One Ø82 three-core cable rises through the floor of an indoor switchgear panel, and a two-bolt cleat must hold it there; this part carries the cleat. From the cable's axis and the top of the 3 mm aluminium gland plate round it, the cleat is 150 wide and 44 high, its middle is 25.7 up, its rear face 56 behind the axis, and its M12 screws are at ±60; M6 studs rise through the plate 116 behind the axis, at 0 and ±240, and the steel floor under the plate begins only 100 behind the axis. A ring-shaped current transformer hangs 50.7 above the plate, three metres of cable below the floor pull down with about 0.5 kN, and 500 panels a year each need one.

The cleat's rear face is upright and the studs stand in the floor, so an angle joins them. It is laser-cut and bent from 3.04 mm galvanised DX51D.

The cable pulls 100 in front of the steel floor's edge, and the foot bends there: 0.5 kN × 100 = 50 N m. Over the full 520 length the sheet has 520 × 3.04² / 6 = 801 mm³, so it sees 62 MPa even if the aluminium plate helps nothing. The studs hold only 16 behind that edge and share 50 N m / 16 mm = 3.1 kN, about 1 kN each. The rail is therefore long enough to use all three.

The foot runs 74 back, 14 past the studs. The upright is 47.7 high, level with the cleat's top, so it backs the whole cleat and stays 3 under the current transformer. Its two 13.5 holes take the cleat's own screws.

CAD program (FreeCAD, mm):

```python
"""Cleat rail. It stands on the rear gland plate, under its nuts.

y counts rearward from the front of the panel's frame, and z up from the underside of the steel floor:
the cable's axis is at x = 0, y = 1065, and the gland plate's top at z = 5.32.
"""

import math
import FreeCAD as App
import Part
from FreeCAD import Vector


def grid(us, vs):
    return [(u, v) for u in us for v in vs]


def both(half, middle=0):
    return (middle - half, middle + half)


SHEET = 2.28
PLATE = 3.04
CLEAR = {3: 3.4, 4: 4.5, 5: 5.5, 6: 6.6, 8: 9, 10: 11, 12: 13.5}
CABLE_Y = 1065
GLAND_OPENING = (520, 200)
GLAND_STUDS = grid((-240, 0, 240), both(116))
CLEAT = (150, 56, 44)
CLEAT_Z = 31
CLEAT_SCREW_X = both(60)
CLEAT_SEAT_Y, CLEAT_SCREWS = CABLE_Y + CLEAT[1], grid(CLEAT_SCREW_X, [CLEAT_Z])

(width, depth), foot = GLAND_OPENING, SHEET + PLATE
end_y = CABLE_Y + depth / 2 + 30
top = CLEAT_Z + CLEAT[2] / 2

# The inside radius of the bend is one thickness
inside, outside = PLATE, 2 * PLATE
bend_y, bend_z = CLEAT_SEAT_Y + outside, foot + outside


def at(y, z):
    return Vector(-width / 2, y, z)


def bend(radius):
    diagonal = radius * math.sqrt(0.5)
    return Part.Arc(
        at(bend_y, bend_z - radius),
        at(bend_y - diagonal, bend_z - diagonal),
        at(bend_y - radius, bend_z),
    ).toShape()


profile = Part.Wire([
    Part.makeLine(at(end_y, foot), at(bend_y, foot)),
    bend(outside),
    Part.makeLine(at(CLEAT_SEAT_Y, bend_z), at(CLEAT_SEAT_Y, top)),
    Part.makeLine(at(CLEAT_SEAT_Y, top), at(CLEAT_SEAT_Y + PLATE, top)),
    Part.makeLine(at(CLEAT_SEAT_Y + PLATE, top), at(CLEAT_SEAT_Y + PLATE, bend_z)),
    bend(inside),
    Part.makeLine(at(bend_y, foot + PLATE), at(end_y, foot + PLATE)),
    Part.makeLine(at(end_y, foot + PLATE), at(end_y, foot)),
])
rail = Part.Face(profile).extrude(Vector(width, 0, 0))

holes = [
    Part.makeCylinder(CLEAR[6] / 2, PLATE + 2, Vector(x, CABLE_Y + y, foot - 1))
    for x, y in GLAND_STUDS if y > 0
]
holes += [
    Part.makeCylinder(CLEAR[12] / 2, PLATE + 2, Vector(x, CLEAT_SEAT_Y - 1, z), Vector(0, 1, 0))
    for x, z in CLEAT_SCREWS
]

result = rail.cut(holes)
Part.show(result)
```
